Two shielded pairs are soldered flat on a small circuit card inside a cable plug. The joints need cover and support, and the card must be held down without rattle. Measure forward from the card's rear edge, sideways from its centre line and up from its top face.

- Card: 11 mm wide, 1.0 ±0.1 thick, with a free 1.2 mm hole at 3.2 on the centre line.
- A notch of 0.8 radius is centred on each side edge of the card, at 8.0 on the right and 11.0 on the left, looking forward. Housing pins stand in both, up to 0.85 above the card.
- Pairs: 2.8 wide, 1.5 high, centred 2.4 either side; foil ends at 4.5, insulation ends at 5.5, bare wires at 9.0.
- Each pair has two 0.5 mm wires 1.3 apart, and a 0.4 mm drain wire soldered 0.5 off the centre line, which also ends at 9.0.
- Two fixed pressing faces of the housing, 2.05 above the card, centred at 8.5, each 1.6 long and reaching outward from 3.6 off the centre line.
- Housing ribs stand over the card's edges up to 1.6 and again from 13.2.
- Solder and insulation must survive the making of it.
- 0 to 70 °C; 400,000 a year.

The part must flow round fine wires without moving them, then act as a spring under the housing. I mould a TPE on the soldered card at low pressure.

The block runs from 2.0 to 10.2 mm, which covers the wires' ends by 1.2 mm and takes in the last of the insulation. At 9.2 mm wide it reaches under both pressing faces. Its side stops 0.1 mm short of the right-hand notch, which is too little to seal the mould on, so a pin in the mould must fill that notch. Its height of 2.3 mm covers the pairs by 0.8 and stands 0.25 above the pressing faces, so closing the housing squeezes it by that much. With a card 0.1 mm thin, 0.15 mm of squeeze is left.

The melt also fills the card's 1.2 mm hole, which keys the block against sliding. The sides have 1° of draft and the top edges a 0.3 mm radius.

CAD program (FreeCAD, mm):

```python
"""Potting. Hot melt, moulded over the pairs' ends and their solder joints and keyed through the card

x runs forward and z up; the card's rear edge is at x = 20 and its top face at z = 3.25.
"""

import math

import FreeCAD as App
import Part
from FreeCAD import Vector

DRAFT = 1
EDGE_R = 0.3
CARD_Z = 2.25
CARD_T = 1
CARD_TOP = CARD_Z + CARD_T
POTTING_X0, POTTING_X1, POTTING_W, POTTING_H = 22, 30.2, 9.2, 2.3
PEG_X, PEG_D = 23.2, 1.2
PAIR_W = 2.8
PAIR_H = 1.5
PAIR_Y = 2.4
FOIL_T = 0.1
TWIST_END = 21
FOIL_END = 24.5
INSULATION_END = 25.5
WIRE_END = 29
WIRE_D, WIRE_PITCH, DRAIN_D, DRAIN_Y = 0.5, 1.3, 0.4, 0.5  # 24 AWG
SIDES = (1, -1)


def pad(x0, x1, width, z0, z1, r):
    """A drafted block that narrows from z0 toward z1, where its edges are rounded by r."""
    inset = (z1 - z0) * math.tan(math.radians(DRAFT))
    # A wedge narrows along y, so it is turned to stand along z
    block = Part.makeWedge(
        x0, z0, -width / 2, -width / 2 + inset, x0 + inset,
        x1, z1, width / 2, width / 2 - inset, x1 - inset,
    )
    block.rotate(Vector(0, 0, 0), Vector(1, 0, 0), 90)
    top_edges = [edge for edge in block.Edges if all(v.Z > z1 - 1e-4 for v in edge.Vertexes)]
    return block.makeFillet(r, top_edges)


def slot(x0, x1, y, z, width, height):
    """A bar along x with a round-ended section, centred on y and z."""
    r = height / 2
    y0, y1 = y - width / 2 + r, y + width / 2 - r
    outline = Part.Wire([
        Part.Arc(Vector(x0, y1, z - r), Vector(x0, y1 + r, z), Vector(x0, y1, z + r)).toShape(),
        Part.LineSegment(Vector(x0, y1, z + r), Vector(x0, y0, z + r)).toShape(),
        Part.Arc(Vector(x0, y0, z + r), Vector(x0, y0 - r, z), Vector(x0, y0, z - r)).toShape(),
        Part.LineSegment(Vector(x0, y0, z - r), Vector(x0, y1, z - r)).toShape(),
    ])
    return Part.Face(outline).extrude(Vector(x1 - x0, 0, 0))


def pair_end(side):
    """A pair where it lies on the card: foil, insulation, and the bare conductors and drain wire on their pads."""
    y, z = side * PAIR_Y, CARD_TOP + PAIR_H / 2
    wires = [(WIRE_D, INSULATION_END, y + offset * WIRE_PITCH / 2, y + offset * WIRE_PITCH / 2) for offset in SIDES]
    drain = (DRAIN_D, FOIL_END - 1, y - side * (PAIR_W / 2 - DRAIN_D), side * DRAIN_Y)
    pair = slot(TWIST_END, FOIL_END, y, z, PAIR_W, PAIR_H)
    pair = pair.fuse(slot(FOIL_END, INSULATION_END, y, z, PAIR_W - 2 * FOIL_T, PAIR_H - 2 * FOIL_T))
    for d, x0, y0, y1 in (*wires, drain):
        on_pad = CARD_TOP + d / 2 - 0.02
        sections = [
            Part.Wire(Part.makeCircle(d / 2, Vector(x, across, high), Vector(1, 0, 0)))
            for x, across, high in ((x0, y0, z), (INSULATION_END + 1.4, y1, on_pad), (WIRE_END, y1, on_pad))
        ]
        pair = pair.fuse(Part.makeLoft(sections, True, True))
    return pair


potting = pad(POTTING_X0, POTTING_X1, POTTING_W, CARD_TOP, CARD_TOP + POTTING_H, EDGE_R)
potting = potting.fuse(Part.makeCylinder(PEG_D / 2, CARD_T, Vector(PEG_X, 0, CARD_Z)))
for side in SIDES:
    potting = potting.cut(pair_end(side))

result = potting
Part.show(result)
```
